A track roller is held in a 12 mm plate by its own 20 mm stud, which is 41 mm long. The first 20 mm of the stud are plain and the rest is threaded M20 x 1.5. The nut is 18 mm high and 30 mm across flats, and it would run out of thread before it touched the plate. Something must fill the gap so that the nut clamps the roller firmly. The carriage on these rollers runs out and back about twice a minute in a dry, dusty hall, and each roller carries about 1.4 kN. A chain passes about 15 mm from the nut. The yearly need is 80.

With 12 mm of plate on a 20 mm plain shank, 8 mm of shank stands out behind. A ring 10 mm thick covers it with 2 mm to spare, so the nut always pulls on the ring and never jams at the end of the thread. Plate, ring and nut add up to 40 mm, which still fits the 41 mm stud.

The ring is 40 mm across. The nut measures 34.6 mm over its corners, so its whole face bears. The 20.5 mm bore slips over the stud.

It is laser-cut from 10 mm stainless 304 plate, whose two rolled faces are parallel enough to clamp on, so no turning is needed. Tumbling takes off the burr, which would otherwise hold the nut off its seat. Stainless needs no paint, which would creep under the nut and loosen it.

CAD program (CadQuery, mm):

```python
"""Wheel spacer."""

import cadquery as cq

stud = 20
spacer = 10

result = (
    cq.Workplane("XY")
    .circle(stud)
    .circle(stud / 2 + 0.25)
    .extrude(spacer)
)
```
